Grip on wet grass is this part's only job: it surrounds the drive wheel of an 11 kg robotic mower that climbs 35 % slopes. The wheel is glass-filled polypropylene; its rim is 60 mm wide and 178 mm in diameter at the middle, falling by 1° toward both edges. The axle runs 103 mm above the ground. Up to 6 N m passes from rim to ground, which is 58 N at the tread, and the mower also turns on the spot, which scrubs the tread sideways. Two per mower make 40,000 a year, outdoors from spring to autumn.

Nothing on the smooth rim keys the tyre against 6 N m, so it has to bond all over. A TPE made to stick to polypropylene, moulded straight onto the finished wheel, does that without glue or a fitting step.

The band is only about 3.7 mm thick under the outer lugs and 5.5 mm at the crown. The rest of the 103 mm radius goes into lugs about 8.5 to 10.5 mm high, which reach through the grass to the soil. They are about 6 mm wide at the root and 2.4 mm at the tip, so they shed mud and draw from the mould.

There are three rows of 24 lugs, with the middle row shifted by half a pitch. A fresh lug meets the ground every 13.5 mm, and the wheel runs more evenly. Across the width each row overlaps the next by 2 mm, so no strip of the tread is left without lugs. The two mould halves form the outer rows, and twelve slides the middle one. Each slide draws two lugs, which stand 7.5° to either side of its travel; their flanks taper by about 11°, so they come free. A slide that took three or more would catch on lugs 15° or more off its travel.

The part in build123d (millimetres):

```python
"""Tyre, lying flat: z runs along the axle, and z = 0 is the middle of the tread."""

import math
from build123d import *

DRAFT = 1.5
WHEEL_R = 103
WHEEL_W = 60
TREAD_R, TREAD_CROWN, RIM_R = 92.5, 2, 89
LUGS, LUG_ROOT, LUG_TIP, LUG_ROW = 24, 6.4, 2.4, 20


def slope(degrees):
    return math.tan(math.radians(degrees))


def corners_of(points, r=0.0, inset=0.0, z=0.0):
    """The corners of a polygon at height z, moved in by inset: a point each, or three of an arc of radius r or of the point's own third value."""
    flat = [Vector(p[0], p[1], z) for p in points]
    turn = math.copysign(1, sum(a.cross(b).Z for a, b in zip(flat, flat[1:] + flat[:1])))
    corners = []
    for k, p in enumerate(flat):
        a, b = (p - flat[k - 1]).normalized(), (flat[(k + 1) % len(flat)] - p).normalized()
        na, nb = (Vector(-t.Y, t.X) * turn for t in (a, b))
        tip = p + (na + nb) * (inset / (1 + na.dot(nb)))
        size = points[k][2] if len(points[k]) > 2 else r
        if not size:
            corners.append([tip])
            continue
        size = max(size - inset * math.copysign(1, a.cross(b).Z * turn), 0.4)
        half = math.acos(a.dot(b)) / 2
        run = size * math.tan(half)
        corners.append([tip - a * run, tip + (b - a).normalized() * size * (1 / math.cos(half) - 1), tip + b * run])
    return corners


def outline(points, r=0.0, inset=0.0, z=0.0):
    corners, edges = corners_of(points, r, inset, z), []
    for here, ahead in zip(corners, corners[1:] + corners[:1]):
        if len(here) == 3:
            edges.append(Edge.make_three_point_arc(*here))
        edges.append(Edge.make_line(here[-1], ahead[0]))
    return Wire(edges)


def pad(points, r, z0, z1, inset=0.0, draft=DRAFT):
    """A drafted block that narrows from z0 toward z1; with a negative draft it widens."""
    return Solid.make_loft([outline(points, r, inset, z0), outline(points, r, inset + abs(z1 - z0) * slope(draft), z1)], ruled=True)


def lug(z0, z1):
    """A tread lug on +x that narrows from z0 toward z1."""
    return pad([(TREAD_R - 1.5, -LUG_ROOT / 2 - 0.3), (WHEEL_R, -LUG_TIP / 2), (WHEEL_R, LUG_TIP / 2), (TREAD_R - 1.5, LUG_ROOT / 2 + 0.3)], 0, z0, z1, draft=0.6)


half, row, lean = WHEEL_W / 2, LUG_ROW / 2, slope(1)
with BuildPart() as tyre:
    with BuildSketch(Plane.XZ):
        side = [(TREAD_R + TREAD_CROWN - row * lean, row), (TREAD_R, row + 0.6), (TREAD_R - (half - row) * lean, half), (RIM_R - half * lean, half)]
        Polygon((TREAD_R + TREAD_CROWN, 0), *side, (RIM_R, 0), *((r, -z) for r, z in side[::-1]), align=None)
    revolve(axis=Axis.Z)
    with PolarLocations(0, LUGS, start_angle=180 / LUGS):
        add([lug(row - 1, half), lug(1 - row, -half)])
    with PolarLocations(0, LUGS):
        add(lug(0, row + 1).fuse(lug(0, -row - 1)))

result = tyre.part
```
